- Turns the dial that shows which tool weight a spring balancer is set to.
- Datum: the shoulder behind the spindle's nose; positions run forward.
- Spindle: nose 4.28 mm across and 4 long, with a flat 1.7 from its axis.
- Dial: 61 inside teeth of module 0.8, 20° pressure angle, shifted outward by 0.4 module. They lie from 1.7 to 5.7, where the dial's web begins. The dial's axis is parallel, 20 from the spindle's.
- Front bearing: the spindle goes in from behind with this part already on it, through a bush of 15 bore.
- Motion: the whole setting range is 3.7 turns of the spindle, made slowly by hand. The dial must turn less than once, so that no reading repeats.
- Load: only the friction of a light plastic dial.
- Some dust and oil mist; 20,000 a year.

The centre distance settles the tooth count: 61 − 2 × 20 / 0.8 = 11. Over the range the dial then turns 3.7 × 11 / 61 = 0.67 turn, so each reading is unique.

Eleven teeth of 20° would be undercut at the root. A profile shift of 0.4 module avoids that, as about 0.35 is needed, and it matches the dial's teeth.

I press it from steel powder. Teeth, bore and flat are one outline along the axis, so the press forms them all and nothing is cut afterwards.

- The tips are 11 mm across and pass through the 15 mm bush.
- It is 4 wide, as long as the nose. It meshes with the dial over 2.3 mm, enough for a load that is only friction, and stays 1.7 short of the dial's web.
- The bore is 4.4 with a flat, which leaves 0.06 all round for retaining compound. The flat carries the torque and the compound only keeps the pinion on.

CAD program (CadQuery, mm):

```python
"""Pinion."""

from math import acos, cos, degrees, pi, radians, sin, sqrt, tan
import cadquery as cq


def slope(angle):
    return tan(radians(angle))


def polar(r, angle):
    return (r * cos(radians(angle)), r * sin(radians(angle)))


DIAL_MODULE = 0.8
PINION_TEETH = 11
PINION_SHIFT = 0.4
PINION_W = 4
PINION_BORE = 4.4
NOSE_FLAT = 1.7
BOND_LINE = 0.06


def gear(module, teeth, shift, backlash, root_r, tip_r):
    """Involute teeth of 20 degrees, the first on +x."""
    base_r = module * teeth / 2 * cos(radians(20))
    involute = lambda a: tan(a) - a
    at_base = (pi / 2 + 2 * shift * slope(20) - backlash / module) / teeth + involute(radians(20))
    start_r = max(root_r, base_r)
    radii = [start_r + (tip_r - start_r) * (k / 4) ** 1.5 for k in range(5)]
    flank = [(r, degrees(at_base - involute(acos(base_r / r)))) for r in radii]
    foot, step = flank[0][1], 360 / teeth
    outline = cq.Workplane("XY").moveTo(*polar(root_r, -foot))
    for middle in [k * step for k in range(teeth)]:
        rising = [polar(r, middle - a) for r, a in flank]
        falling = [polar(r, middle + a) for r, a in reversed(flank)]
        if root_r < start_r:
            outline = outline.lineTo(*rising[0])
        outline = (
            outline.spline(rising[1:], includeCurrent=True)
            .threePointArc(polar(tip_r, middle), falling[0])
            .spline(falling[1:], includeCurrent=True)
        )
        if root_r < start_r:
            outline = outline.lineTo(*polar(root_r, middle + foot))
        outline = outline.threePointArc(
            polar(root_r, middle + step / 2), polar(root_r, middle + step - foot)
        )
    return outline.close()


def pinion_bore():
    r = PINION_BORE / 2
    flat = NOSE_FLAT + BOND_LINE
    half = sqrt(r**2 - flat**2)
    return (
        cq.Workplane("XY")
        .moveTo(flat, -half)
        .lineTo(flat, half)
        .threePointArc((-r, 0), (flat, -half))
        .close()
    )


r = DIAL_MODULE * (PINION_TEETH / 2 + PINION_SHIFT)
pinion = (
    gear(DIAL_MODULE, PINION_TEETH, PINION_SHIFT, 0.1, r - 1.25 * DIAL_MODULE, r + DIAL_MODULE)
    .extrude(PINION_W)
    .cut(pinion_bore().extrude(PINION_W))
)

result = pinion
```
